- Job: the root of a dial pressure gauge. It screws into the plant, feeds a Bourdon tube and carries the movement.
- Datum: port axis, height 0 at the bottom end; x to the right seen from behind.
- Port: G1/2 B to EN 837-1, with 20 mm from shoulder to sealing face, a 6 × 3 mm spigot and a 17.5 mm sealing face. Held with a 22 mm spanner while a swivel nut is tightened.
- Tube: flat oval 14 × 2.6 mm, the 14 centred front to rear on the port axis. Its end is centred at x 6.65, height 48.1, and it leaves to the right, 18° above horizontal. The joint must be pressure-tight.
- Movement plate: lies on a rear-facing plane through the port axis. M3 screws at (-7.5, 57) and (1.5, 61.5); 2 mm dowels at (-8, 61.5) and (4, 57), which also reach a wall in front.
- The sheet case closes round a 22 mm square above height 35.
- Water, air or nitrogen, 32.5 bar at worst.
- 40,000 a year.

The spanner size and the square hole in the case both point to 22 mm square bar, so only the lower end needs turning. 316L suits the media and welds to the tube.

A 4 mm bore rises 48 mm, and a 2.5 mm cross hole meets it from the tube's side. The tube needs a seat square to itself, so a slanted face is milled there. It runs out at the top, which leaves the weld seam open all round. A pocket 3 mm deep, with 0.06 mm of play, holds the tube for welding. Below it a 10 × 2 mm groove spreads the medium across the flat passage.

Above height 53 the rear half is milled away. That gives the plate its plane and leaves 11 mm of steel for the pressed dowels and for M3 threads 7 mm deep. Solid metal of 5 mm remains between the bore's end and the step. A 2 mm relief ends the thread below the shoulder.

CAD program (build123d, mm):

```python
"""Socket."""

from math import radians, tan
from build123d import *

CENTRE_H = 88
FLATS = 22
SOCKET_CHAMFER = 12
EDGE_BREAK = 0.3
THREAD_D = 20.955
THREAD_L = 20
SPIGOT_D, SPIGOT_L, SEAL_D, SEAL_L, RELIEF_D, RELIEF_W, RELIEF_R = 6, 3, 17.5, 3, 18.2, 2, 1
BORE_D, BORE_L, CROSS_D, CROSS_L, BAR_EDGE_R = 4, 48, 2.5, 10, 0.5
SOCKET_H, STEP_H, MOUNT_TAP_L = 64.5, 53, 7
MOUNTS = [(-7.5, 57), (1.5, 61.5)]
DOWELS = [(-8, 61.5), (4, 57)]
DOWEL_D = 2
POCKET_DEPTH, POCKET_PLAY, FEED_GROOVE, FEED_DEPTH = 3, 0.06, (10, 2), 1
TUBE_R = 40
TUBE_START = -72
TUBE_LEAD = 6
TUBE_W = 14
TUBE_DEPTH = 2.6
TUBE_EDGE_R = 1.25
M3 = 3
M3_CORE = 2.5


def polar(radius, angle, ahead=0):
    """The point at a radius and angle, moved ahead along the tangent."""
    return Vector(radius, ahead).rotate(Axis.Z, angle)


ON_FLOOR = (Align.CENTER, Align.CENTER, Align.MIN)


def socket_profile():
    """Corners (radius, height) of the turned end, from the spigot out over the square's chamfer."""
    seal, shoulder = SPIGOT_L + SEAL_L, SPIGOT_L + THREAD_L
    corner_r, edge = FLATS * 0.75, EDGE_BREAK
    return [(SPIGOT_D / 2 - edge, 0), (SPIGOT_D / 2, edge), (SPIGOT_D / 2, SPIGOT_L), (SEAL_D / 2 - edge, SPIGOT_L),
            (SEAL_D / 2, SPIGOT_L + edge), (SEAL_D / 2, seal), (THREAD_D / 2, seal + (THREAD_D - SEAL_D) / 2),
            (THREAD_D / 2, shoulder - RELIEF_W - (THREAD_D - RELIEF_D) / 2), (RELIEF_D / 2, shoulder - RELIEF_W), (RELIEF_D / 2, shoulder),
            (FLATS / 2 - edge, shoulder), (corner_r, shoulder + (corner_r - FLATS / 2 + edge) * tan(radians(SOCKET_CHAMFER)))]


root = polar(TUBE_R, TUBE_START, POCKET_DEPTH - TUBE_LEAD)
outward, along = polar(1, TUBE_START), polar(0, TUBE_START, 1)
seat = Plane((root.X, 0, CENTRE_H + root.Y), (outward.X, 0, outward.Y), (along.X, 0, along.Y))
turned = socket_profile()
with BuildPart() as socket:
    with BuildSketch(Plane.XZ) as section:
        Polygon((0, 0), *turned, (turned[-1][0], SOCKET_H), (0, SOCKET_H), align=None)
        fillet(section.vertices().sort_by_distance((RELIEF_D / 2, SPIGOT_L + THREAD_L))[0], RELIEF_R)
    revolve()
    with BuildSketch():
        RectangleRounded(FLATS, FLATS, BAR_EDGE_R)
    extrude(amount=SOCKET_H, mode=Mode.INTERSECT)
    Cylinder(BORE_D / 2, BORE_L, align=ON_FLOOR, mode=Mode.SUBTRACT)
    # The seat, square to the tube, runs out at the top and leaves the seam open all round; pocket, feed groove and cross hole
    with BuildSketch(seat):
        Rectangle(2 * FLATS, 2 * FLATS)
    extrude(amount=FLATS, mode=Mode.SUBTRACT)
    with BuildSketch(seat):
        RectangleRounded(TUBE_DEPTH + POCKET_PLAY, TUBE_W + POCKET_PLAY, TUBE_EDGE_R)
    extrude(amount=-POCKET_DEPTH, mode=Mode.SUBTRACT)
    with BuildSketch(seat):
        SlotOverall(*FEED_GROOVE, rotation=90)
    extrude(amount=-POCKET_DEPTH - FEED_DEPTH, mode=Mode.SUBTRACT)
    with Locations(seat):
        Hole(CROSS_D / 2, CROSS_L)
    # Step, threads and dowel holes for the carrier plate
    with Locations((0, -FLATS / 2, STEP_H)):
        Box(FLATS, FLATS, SOCKET_H, align=ON_FLOOR, mode=Mode.SUBTRACT)
    with Locations(Plane.XZ), Locations(MOUNTS):
        Hole(M3_CORE / 2)
        Hole(M3 / 2, MOUNT_TAP_L)
    with Locations(Plane.XZ), Locations(DOWELS):
        Hole(DOWEL_D / 2)

result = socket.part
```
